Chips and coolant must be kept off a lip seal at the outer end of a table's tilt spindle. We want a guard that turns with the spindle.

The spindle's end is a ground tube, 59.96 mm outside and 52 mm inside. The seal, 60 x 75 x 8 mm, sits at the bottom of a fixed 75 mm bore around it. Outside the seal, 5.5 mm of that bore stays free, up to the spindle's end face. Nothing may stand out beyond that face, and the guard must not rub on seal or bore.

It turns at 30 rpm at most, through part of a turn, and carries no load. When the seal is changed, the guard has to come off without damage to the spindle. One per table, 300 tables a year.

At 30 rpm a 74 mm rim moves at only 0.12 m/s, too slow to throw coolant off. The guard therefore has to work by a narrow gap. I made it a plain ring, turned from C45, with a rim of 74.4 mm that leaves 0.3 mm all round in the 75 mm bore.

It is 5 mm thick. Flush with the spindle's end, it stays 0.5 mm clear of the seal.

The bore is 59.93 mm, a press fit with 0.03 mm of interference, so no screw has to go into the spindle's 4 mm wall. The fit strains the ring by at most 0.03 / 60, or about 105 MPa. A chamfer on each side of the bore helps it start.

Once pressed in, the ring offers no edge to grip. Three M4 threads on a 67 mm circle go right through it for a puller. Left open, they let chips and coolant reach the seal through holes 3.3 mm wide, eleven times the gap at the rim. I therefore close each thread with an M4 x 4 set screw in medium threadlocker, flush with the outer face, which comes out again for the puller.

The part in OpenSCAD (millimetres):

```openscad
// Flinger.

$fn = 96;

FIT = 0.04;
TIGHT = 0.03;
BREAK = 0.4;  // chamfer of cut edges that a hand meets
EDGE = 0.5;  // chamfer of the rim at the outer face (z = 0) and of the bore at the seal's side; the rim stays sharp there
eps = 0.01;

tail = 60;
tail_seal = [60, 75, 8];
thickness = 5;

puller_pcd = 67;
puller_d = 4;
puller_count = 3;

bore = (tail - FIT - TIGHT) / 2;
rim = tail_seal[1] / 2 - 0.3;

module ring(circle, count, start = 0) {
    for (k = [0 : count - 1])
        rotate([0, 0, start + 360 * k / count])
            translate([circle / 2, 0, 0])
                children();
}

module body() {
    rotate_extrude()
        polygon([
            [bore + BREAK, 0],
            [rim - EDGE, 0],
            [rim, EDGE],
            [rim, thickness],
            [bore + EDGE, thickness],
            [bore, thickness - EDGE],
            [bore, BREAK]
        ]);
}

difference() {
    body();

    // for a puller; an M4 x 4 set screw closes each thread until then
    ring(puller_pcd, puller_count)
        translate([0, 0, -eps])
            cylinder(d = puller_d, h = thickness + 2 * eps);
}
```
